A white toy robot needs a lime green guard on the front of each shin, 200,000 a year in all. It is trim, but a child will pick at it, and it is small enough to choke on, so it must stay on under a pull of 70 N.

The shin is a shell in two halves that close on each other sideways, at x = 0. Heights are from the floor, and depths run rearward from the face of the knee guard.

- The knee guard's face is flat from 58 to 78 mm high and 17 mm wide, with bevelled sides.
- Below it, the shin's face is rounded from side to side and lies about 0.5 mm deeper, with a wall of 1.6 mm.
- In the seam the halves leave an opening 4.2 mm wide, from 43.95 to 56.05 mm high.
- Behind that opening the shell is free for 6 mm, up to a boss at 58 mm.

The colour must not wear off.

The two halves close round whatever stands in their seam, so I let them do the fastening. The plate has a tab 4 mm thick and 12 mm high, with a head 9 mm wide and 3 mm thick behind the shin's wall, where the shell leaves room for it. Once the shin is shut, the plate can't come off without breaking, and no glue is involved. The 70 N set the thickness of the head and of the plate. A child gets hold of the plate where it is widest, 68.5 mm up, and levers it on its lower end at 39 mm. Mostly the upper half of the head then holds it, about 53 mm up: 70 N × 29.5 / 14 = 148 N, or 74 N on each side. The shin's wall is rounded, so the flat head bears on it at its ends, 2.5 mm from the tab. In a head 1.6 mm thick that would be 184 N mm on 2.6 mm³, or 72 MPa, and ABS yields at about 40 MPa. At 3 mm it is 184 N mm on 9 mm³, or about 20 MPa. The same pull bends the plate itself just above the tab, 56 mm up, where it is 11 mm wide: 70 N × 12.5 mm = 875 N mm. A plate that thinned to 3.3 mm there would have about 17 mm³, less its bevels, and see 51 MPa. So the plate keeps the ridge's 4.3 mm from 66 mm down to 50 mm, behind which the tab stiffens it. That makes about 30 mm³ and 29 MPa.

ABS moulded in lime keeps its colour when scratched. The head would be an undercut in a mould that opens forward. I split the mould at x = 0 instead, and it opens sideways without slides.

The plate runs from about 39 to 78 mm high and is widest, some 19 mm, at 68.5 mm. It stands 4.3 mm proud along a ridge from 50 to 66 mm up and falls away above, below and to the sides, and its edges are bevelled.

CAD program (build123d, mm):

```python
"""Knee plate. x = 0 is the shin's seam, y runs rearward with the knee guard's face at y = -27.7, and z is the height from the floor."""

import math
from functools import cache
from typing import NamedTuple
from build123d import *

DRAFT = 1.2
INTERSECT = Mode.INTERSECT


class Side(NamedTuple):
    """One side of a parting plane: u and v lie in the plane, and the mould opens along w."""

    u: Vector
    v: Vector
    w: Vector
    origin: Vector = Vector()

    def at(self, u, v, w=0.0):
        return self.origin + self.u * u + self.v * v + self.w * w


X, Y, Z = Vector(1, 0, 0), Vector(0, 1, 0), Vector(0, 0, 1)
FRONT = Side(X, Z, -Y)
OUTER, INNER = Side(Y, Z, X), Side(Y, Z, -X)


def tan(angle):
    return math.tan(math.radians(angle))


def flipped(points):
    return [(-p[0], *p[1:]) for p in reversed(points)]


def both(half):
    """An outline from its right half; corners are (u, v) or (u, v, radius)."""
    return [*half, *(p for p in flipped(half) if p[0])]


def oblong(u0, u1, v0, v1, r=0):
    return [(u0, v0, r), (u1, v0, r), (u1, v1, r), (u0, v1, r)]


def inset(outline, by):
    """The outline, moved inward all round."""
    spots = [Vector(*p[:2]) for p in outline]
    hand = math.copysign(1, sum(a.cross(b).Z for a, b in zip(spots, spots[1:] + spots[:1])))
    out = []
    for k, p in enumerate(outline):
        a, b = (spots[k] - spots[k - 1]).normalized(), (spots[(k + 1) % len(spots)] - spots[k]).normalized()
        moved = spots[k] + Z.cross(a + b) * (hand * by / (1 + a.dot(b)))
        radius = p[2] if len(p) > 2 else 0
        out.append((moved.X, moved.Y, radius and max(radius - math.copysign(1, hand * a.cross(b).Z) * by, 0.2)))
    return out


def contour(side, outline, w):
    spots, corners, edges = [side.at(*p[:2], w) for p in outline], [], []
    for k, p in enumerate(outline):
        a, b = (spots[k - 1] - spots[k]).normalized(), (spots[(k + 1) % len(spots)] - spots[k]).normalized()
        half, radius = math.acos(max(a.dot(b), -1)) / 2, p[2] if len(p) > 2 else 0
        leg, sag = radius / math.tan(half), radius / math.sin(half) - radius
        corners.append((spots[k] + a * leg, spots[k] + (a + b) * (sag / 2 / math.cos(half)), spots[k] + b * leg))
    for this, after in zip(corners, corners[1:] + corners[:1]):
        if (this[0] - this[2]).length > 1e-6:
            edges.append(Edge.make_three_point_arc(*this))
        if (this[2] - after[0]).length > 1e-6:
            edges.append(Edge.make_line(this[2], after[0]))
    return Wire(edges)


def block(side, outline, *levels):
    """An outline extruded through levels (w, inset) or (w, another outline): drafts, bevels and steps."""
    return Solid.make_loft([contour(side, how if isinstance(how, list) else inset(outline, how), w) for w, how in levels], ruled=True)


def pad(side, outline, start, end, draft=DRAFT):
    """An extrusion that has its size at start, and narrows by the draft toward end."""
    return block(side, outline, (start, 0), (end, abs(end - start) * tan(draft)))


def one(builder):
    (solid,) = builder.part.solids()
    return solid


KNEE_PLATE = both([(0, 38.8), (4.4, 39), (5.8, 61), (9.7, 68.5), (5.2, 77.5), (0, 77.7)])
KNEE_PLATE_Y = -27.8
KNEE_TAB = 44, 56


@cache
def make_knee_plate():
    back = KNEE_PLATE_Y
    with BuildPart() as plate:
        for side in OUTER, INNER:
            profile = lambda high: [(back, 37), (back, 80), (back - high + 1.4, 80), (back - high, 66), (back - high, 50), (back - high + 1.4, 37)]  # full height down to the tab, above which a pull bends it most
            add(block(side, None, (0, profile(4.3)), (3.4, inset(profile(4.3), 0.05)), (10, inset(profile(2.7), 0.15))))
        add(block(FRONT, KNEE_PLATE, (-back - 1, 0), (1.2 - back, 0.05), (5 - back, 1.8)), mode=INTERSECT)
        for side in OUTER, INNER:
            add(pad(side, oblong(back - 1, -24, *KNEE_TAB), 0, 2))
            add(pad(side, oblong(-25.1, -22.1, *KNEE_TAB), 0, 4.5))  # the head, which bears at its ends on the rounded wall
    return one(plate)


result = make_knee_plate()
```
